Columns of a bench robot are bolted to the aluminium base through T-slots, and this part gives the screws their thread inside a slot. The slot is 16.5 mm wide and 9 mm deep behind lips 3 mm thick, with an opening of 8.5 mm, and is open at its rear end. Three M8 screws at 40 mm pitch come through the opening and reach 11 mm past the base's outer face. A hard stop of the head pulls on the three with about 2.1 kN together. With four per machine, 1200 are used a year.

One bar with three threads slides in from the slot's end and brings all three into line together, where loose nuts would have to be placed one by one.

Flat steel of 16 x 8 mm is a stock size that fits the slot with 0.25 mm on each side, so the bar cannot turn as a screw is tightened. It only needs sawing, drilling and tapping. The screws reach 11 mm in, of which the lips take 3 mm, so they use the full 8 mm of thread. Each carries about 0.7 kN from the hard stop, little for M8 in mild steel.

At 110 mm length there are 11 mm of metal beyond the outer holes, and the clamping force spreads along the soft aluminium lips. Zinc plating keeps it from rusting.

The model, in OpenSCAD:

```openscad
// Nut bar.

$fn = 96;

NUT_BAR_L = 110;
NUT_BAR_W = 16;
NUT_BAR_T = 8;
BOLT_D = 8;
eps = 0.01;

function row(count, pitch, middle = 0) =
    [for (k = [0 : count - 1]) middle + pitch * (k - (count - 1) / 2)];

COLUMN_BOLTS = row(3, 40);

module holes(xs, d, start, end) {
    for (x = xs)
        translate([x, 0, start - eps])
            cylinder(d = d, h = end - start + 2 * eps);
}

difference() {
    translate([-NUT_BAR_L / 2, -NUT_BAR_W / 2, 0])
        cube([NUT_BAR_L, NUT_BAR_W, NUT_BAR_T]);
    holes(COLUMN_BOLTS, BOLT_D, 0, NUT_BAR_T);
}
```
